- Fits a bought robot hand to a standard tool flange.
- Flange, ISO 9409-1-31.5-4-M5: its face is z = 0, with a 20 mm pilot bore 6.2 mm deep, four M5 threads on a 15.75 mm radius at 45 degrees, and a 5 mm dowel hole on the same radius at 180 degrees.
- Hand: a 44 mm socket that reaches over the flange's 40 mm boss, from its mouth at z = -6 to its floor at z = 10. Three M3 screws enter through its wall at z = 5, at 0, 100 and 260 degrees.
- The hand's cable plug, 8.8 mm over its corners, sits on the axis and must pass.
- The hand carries 2 kg. The forearm can twist it with 22 N m at peak.
- Hands are swapped by hirers, who must not be able to fit one turned round.
- 200 a year.

Both neighbours are round, so this is a turned disc, 44 mm across and 10 mm thick, with a 4 mm spigot for the flange's pilot. A 13 mm bore lets the cable plug through.

The hand's socket hides the flange screws, so they go in first. Their heads are sunk to leave 4.5 mm of metal under them and end half a millimetre below the face, clear of the socket's floor. A pressed 5 mm dowel fixes the angle on the flange.

The hand is then held by three radial M3 screws, whose holes are tapped 7 mm deep in a jig. Their uneven spacing lets all three go in one way only. By the screws alone, a hand turned by 100 degrees would still take two of them, and a hirer could fit it wrongly. So a 3 mm dowel, 8 mm long, is pressed 7 mm deep into the rim at 75 degrees and z = 5. I ask the hand's designer for a slot in each socket, at the same 75 degrees in left and right hands, for the 1 mm that stands out: 3.6 mm wide, 1.5 mm deep and 13 mm long from the mouth. Without it no hand goes on. It leaves the dowel 0.3 mm of play a side, more than the 0.2 mm that the screws have in the hand's 3.4 mm holes, so the screws take the twist and not the dowel. A turned hand stops against the dowel 12.5 mm short of its place, where no screw meets its thread. The hirers' instructions must still ask for all three screws. At 22 N m each screw sees 22 / 0.022 / 3 = 333 N. Threads this small that are used at every swap wear in soft metal, so I choose 7075 over 6061. That alone only slows the wear, as 7075 is still soft against steel screws, so the three holes take stainless wire thread inserts, M3 and 4.5 mm long. The inserts have a dry lubricant film, as the hand's stainless screws would gall in bare ones, and their tangs are broken out to let the screws pass.

The model, in FreeCAD:

```python
"""Hand adapter."""

import math
import FreeCAD as App
import Part
from FreeCAD import Vector

INSERT_TAP = 3.65  # cuts the thread that holds an M3 wire thread insert
PITCH = {3: 0.5, INSERT_TAP: 0.5, 4: 0.7, 5: 0.8, 6: 1}
CLEARANCE = {3: 3.4, 4: 4.5, 5: 5.5, 6: 6.6}
COUNTERBORE = {3: 6.2, 4: 7.6, 5: 9.5, 6: 11}
LEAD_IN = 0.5
PILOT_PLAY = 0.06
SEAT_GRIP = 0.02
SLIP_FIT = 0.02
FOUR = range(45, 360, 90)
FLANGE_BOLT_R, FLANGE_PILOT, FLANGE_BOSS, FLANGE_DOWEL = 15.75, 20, (40, 6), (5, 10)  # ISO 9409-1-31.5-4-M5
ADAPTER_D = 44
ADAPTER_T = 10
CUFF_SCREWS = (0, 100, 260)
CUFF_SCREW_X = 11  # from the socket's mouth, which lies the boss's height behind the flange's face
RIM_DOWEL, RIM_DOWEL_AT = (3, 8), 75  # pressed 7 deep, it stands out by 1 and stops a turned hand


def sin(angle):
    return math.sin(math.radians(angle))


def cos(angle):
    return math.cos(math.radians(angle))


def polar(r, angles, about=(0, 0)):
    return [(about[0] + r * cos(a), about[1] + r * sin(a)) for a in angles]


CENTRE = [(0, 0)]


def holes(body, points, d, start, end, on=App.Placement()):
    for x, y in points:
        drill = Part.makeCylinder(d / 2, abs(end - start), Vector(x, y, min(start, end)))
        body = body.cut(drill.transformed(on.toMatrix()))
    return body


def section_of(profile):
    """The half section (radius, z) of a profile of (diameter, z) or (diameter, z, chamfer)."""
    flat, points = [Vector(p[0] / 2, 0, p[1]) for p in profile], []
    for k, p in enumerate(profile):
        beside = (flat[k - 1], flat[(k + 1) % len(flat)])
        points += [flat[k] + (other - flat[k]).normalize() * p[2] for other in beside] if len(p) > 2 else [flat[k]]
    return points


def turned(profile):
    points = section_of(profile)
    face = Part.Face(Part.makePolygon(points + points[:1]))
    return face.revolve(Vector(0, 0, 0), Vector(0, 0, 1), 360)


def tapped(body, points, size, mouth, end, on=App.Placement()):
    """Blind threads, drilled three pitches deeper."""
    body = holes(body, points, size - PITCH[size], mouth, end + math.copysign(3 * PITCH[size], end - mouth), on)
    return holes(body, points, size, mouth, end, on)


def counterbored(body, points, size, mouth, head, end):
    body = holes(body, points, CLEARANCE[size], head, end)
    return holes(body, points, COUNTERBORE[size], mouth, head)


def radial(angle, z):
    """A placement on the z axis whose depth runs outward at that angle."""
    return App.Placement(Vector(0, 0, z), App.Rotation(Vector(0, 0, 1), Vector(cos(angle), sin(angle), 0)))


TOOL_DOWEL = [(-FLANGE_BOLT_R, 0)]
ADAPTER_PROFILE = [(13, -4, LEAD_IN), (FLANGE_PILOT - SLIP_FIT, -4, LEAD_IN), (FLANGE_PILOT - SLIP_FIT, 0), (ADAPTER_D - PILOT_PLAY, 0, LEAD_IN),
                   (ADAPTER_D - PILOT_PLAY, ADAPTER_T, LEAD_IN), (13, ADAPTER_T, LEAD_IN)]

adapter = turned(ADAPTER_PROFILE)
adapter = counterbored(adapter, polar(FLANGE_BOLT_R, FOUR), 5, ADAPTER_T, 4.5, 0)
adapter = holes(adapter, TOOL_DOWEL, FLANGE_DOWEL[0] - SEAT_GRIP, 0, ADAPTER_T)
for angle in CUFF_SCREWS:
    adapter = tapped(adapter, CENTRE, INSERT_TAP, ADAPTER_D / 2, ADAPTER_D / 2 - 7, radial(angle, CUFF_SCREW_X - FLANGE_BOSS[1]))
adapter = holes(adapter, CENTRE, RIM_DOWEL[0] - SEAT_GRIP, ADAPTER_D / 2, ADAPTER_D / 2 - RIM_DOWEL[1], radial(RIM_DOWEL_AT, CUFF_SCREW_X - FLANGE_BOSS[1]))

result = adapter
Part.show(result)
```
